We need the sleeve that holds a servo motor's stator, takes its 43.5 N m and sheds its heat. 10,000 a year, coolant mist, about 100 °C. z runs rearward from the front joint, y up, right-handed; the rear joint is at z 140.

- Stator: 120.18 mm across, z 12 to 112, shrunk in at 150 °C.
- End shields: spigots 122.96 x 5 with O-rings; M5 screws reaching up to 13 mm in at (-59, 37.5), (-37.5, -59), (59, -37.5), (37.5, 59); 3 mm dowels, 4 mm in, at (59, 37.5).
- On top, 65 mm above the axis: a 50 mm square gasket centred at z 111, M3 screws on a 41 mm square, a 14 mm grommet at z 123, M4 earth screw at x 16, z 122. M4 stator locks at x -10, z 95 and 102.5, and x 10, z 114.5.
- Outside: 130 mm square; 13 mm bolt heads pass along the corners, 72.5 mm from the axis.

One section serves the whole length, so this is a 6063-T6 extrusion, sawn to 140 mm. The corners are drawn in to a radius of 65 mm, which clears the bolt heads by 1 mm. Heavy ribs beside them give the M5 threads their metal.

Grooves 6 mm wide, 4.5 and 8.5 mm deep, add cooling surface. The top has only the outer pair, which leaves a 52 mm flat for the gasket. Behind the deepest groove 3.6 mm of wall remains at the stator.

The extruded bore is 118 mm. Boring it to 120 leaves a 1 mm bevelled step at z 12 that stops the stack. At 150 °C the bore opens by 0.36 mm, twice the 0.18 mm interference. With both parts at 100 °C, 0.07 mm is left, about 2 MPa, which holds some 450 N m. The ends are bored to 123 mm with 1 mm lead-ins for the O-rings.

The part in build123d (millimetres):

```python
"""Housing. The solid lies as in the brief, with z 0 at the front joint and y up.

The constants named X run rearward from the motor's mounting face, 15 mm ahead of that joint; those named Y are the part's x.
"""

import functools
import math
from build123d import *

FRAME = 130
HOUSING_X = 15
HOUSING_L = 140
RIB_EDGE, CORNER_R, EDGE_R = 42, 65, 1  # the recess clears the head of an M8 mounting bolt by 1
GROOVE_W = 6
INNER_GROOVE, OUTER_GROOVE = (21, 4.5), (30, 8.5)  # from the middle of a side, depth
TIE_OUT, TIE_ASIDE, TIE_D = 59, 37.5, 5
TIE_DEPTH = 14.5
DOWEL_D = 3
DOWEL_L = 8
DOWEL_FIT = 0.02
DOWEL_AT = (TIE_OUT, TIE_ASIDE)
SPIGOT_D = 123
SPIGOT_L = 5
LEAD_IN = 0.5
STACK_X, SHEET, SHEETS = 27, 0.5, 200
STACK_L = SHEET * SHEETS
STATOR_D = 120
EXTRUDED_BORE = 118
LOCK_Y = -10
LOCK_XS = (110, 117.5)
LOCK_D = 4
LOCKS = [(x, LOCK_Y) for x in LOCK_XS] + [(STACK_X + STACK_L + SHEET + LOCK_D / 2, -LOCK_Y)]
BLOCK_X = 126
BLOCK_SCREW_PITCH = 41
BLOCK_DEPTH = 5.7
LEAD_X = 138
LEAD_HOLE = 14
EARTH_X = 137
EARTH_Y = 16
PITCH = {2.5: 0.45, 3: 0.5, 4: 0.7, 5: 0.8, 6: 1}
LOW = (Align.CENTER, Align.CENTER, Align.MIN)


def corners(pitch):
    return [(sx * pitch / 2, sy * pitch / 2) for sx, sy in ((1, 1), (-1, 1), (-1, -1), (1, -1))]


def lean(depth, draft):
    return depth * math.tan(math.radians(draft))


TIES = [(-TIE_OUT, TIE_ASIDE), (-TIE_ASIDE, -TIE_OUT), (TIE_OUT, -TIE_ASIDE), (TIE_ASIDE, TIE_OUT)]


def section(points, radius=0, at=()):
    """A half section through the axis, from (r, z) corners; those numbered in `at` are rounded."""
    with BuildSketch() as half:
        Polygon(*points, align=None)
        if radius:
            fillet([half.vertices().sort_by_distance((*points[k], 0))[0] for k in at], radius)
    return Plane.XZ * half.sketch


def drilled_depth(d, depth):
    """How far the full diameter of the tap drill goes for a thread of that depth."""
    return depth + 2 * PITCH[d]


@functools.cache
def blind_hole(d, depth, tapped=True):
    """A tapped or plain blind hole with its countersink and drill point; its mouth is at the origin, it goes down."""
    core, full = (d - PITCH[d], drilled_depth(d, depth)) if tapped else (d, depth)
    wall = [(d / 2, -depth), (core / 2, -depth)] if tapped else []
    with BuildPart() as hole:
        revolve(section([(0, 0), (d / 2 + 0.3, 0), (d / 2, -0.3), *wall, (core / 2, -full), (0, -full - lean(core / 2, 31))]), Axis.Z)
    return hole.part


def facing(z, spots, down=False):
    """Places on the face at height z; `down` for a face that looks toward -z."""
    return Locations(*[Location((x, y, z), (180 * down, 0, 0)) for x, y in spots])


@functools.cache
def ribbed_outline(inset=0):
    """The body's section: four ribbed sides with recessed corners. The top has a wider flat, for the gasket."""
    flat, rib, corner = FRAME / 2 - inset, RIB_EDGE - inset, CORNER_R - inset
    with BuildSketch() as outline:
        Circle(corner)
        Rectangle(2 * flat, 2 * rib)
        Rectangle(2 * rib, 2 * flat)
        for side in (0, 90, 180, 270):
            for aside, depth in (OUTER_GROOVE,) if side == 90 else (INNER_GROOVE, OUTER_GROOVE):
                with Locations(Rot(0, 0, side)):
                    with Locations((FRAME / 2, aside), (FRAME / 2, -aside)):
                        SlotOverall(2 * (depth + inset), GROOVE_W + 2 * inset, mode=Mode.SUBTRACT)
        fillet([v for v in outline.vertices() if min(abs(v.X), abs(v.Y)) > rib - 0.01 and math.hypot(v.X, v.Y) < corner + 0.01], EDGE_R + inset)
        fillet([v for v in outline.vertices() if max(abs(v.X), abs(v.Y)) > flat - 0.01 and min(abs(v.X), abs(v.Y)) > 1], EDGE_R - inset)
    return outline.sketch


def bored(contour):
    """The section of what a bore contour takes away."""
    return section([(0, contour[0][1]), *contour, (0, contour[-1][1])])


SEAT_Z, COUNTERBORE_L, RING_LEAD = STACK_X - HOUSING_X, SPIGOT_L + 0.5, 1
HOUSING_FRONT = [(SPIGOT_D / 2 + LEAD_IN, 0), (SPIGOT_D / 2, RING_LEAD), (SPIGOT_D / 2, COUNTERBORE_L), (EXTRUDED_BORE / 2 - 0.5, COUNTERBORE_L)]
HOUSING_BACK = [(SPIGOT_D / 2 + LEAD_IN, HOUSING_L), (SPIGOT_D / 2, HOUSING_L - RING_LEAD), (SPIGOT_D / 2, HOUSING_L - COUNTERBORE_L),
                (STATOR_D / 2 + LEAD_IN, HOUSING_L - COUNTERBORE_L), (STATOR_D / 2, HOUSING_L - COUNTERBORE_L - RING_LEAD),
                (STATOR_D / 2, SEAT_Z), (STATOR_D / 2 - 1.5, SEAT_Z - 1.5)]
BLOCK_HOLES = [(y, BLOCK_X - HOUSING_X + x) for x, y in corners(BLOCK_SCREW_PITCH)]  # on the top: across, along
LEAD_AT, EARTH_AT = (0, LEAD_X - HOUSING_X), (EARTH_Y, EARTH_X - HOUSING_X)
LOCKS_AT = [(y, x - HOUSING_X) for x, y in LOCKS]


def on_top(height, spots):
    """Places on a face that looks up, from (across, along)."""
    return Locations(*[Location((x, height, z), (-90, 0, 0)) for x, z in spots])


with BuildPart() as housing:
    extrude(ribbed_outline(), HOUSING_L)
    Cylinder(EXTRUDED_BORE / 2, HOUSING_L, align=LOW, mode=Mode.SUBTRACT)
    revolve(bored(HOUSING_FRONT), Axis.Z, mode=Mode.SUBTRACT)
    revolve(bored(HOUSING_BACK), Axis.Z, mode=Mode.SUBTRACT)
    for z, down in ((0, True), (HOUSING_L, False)):
        with facing(z, TIES, down):
            add(blind_hole(TIE_D, TIE_DEPTH), mode=Mode.SUBTRACT)
        with facing(z, [DOWEL_AT], down):
            add(blind_hole(DOWEL_D - DOWEL_FIT, DOWEL_L / 2 + 1, False), mode=Mode.SUBTRACT)
    with on_top(FRAME / 2, BLOCK_HOLES):
        add(blind_hole(3, BLOCK_DEPTH), mode=Mode.SUBTRACT)
    with on_top(FRAME / 2, [LEAD_AT]):
        CounterSinkHole(LEAD_HOLE / 2, LEAD_HOLE / 2 + LEAD_IN, 12, 90)
    with on_top(FRAME / 2, [EARTH_AT, *LOCKS_AT]):
        CounterSinkHole(2, 2.3, 12, 90)

result = housing.part
```
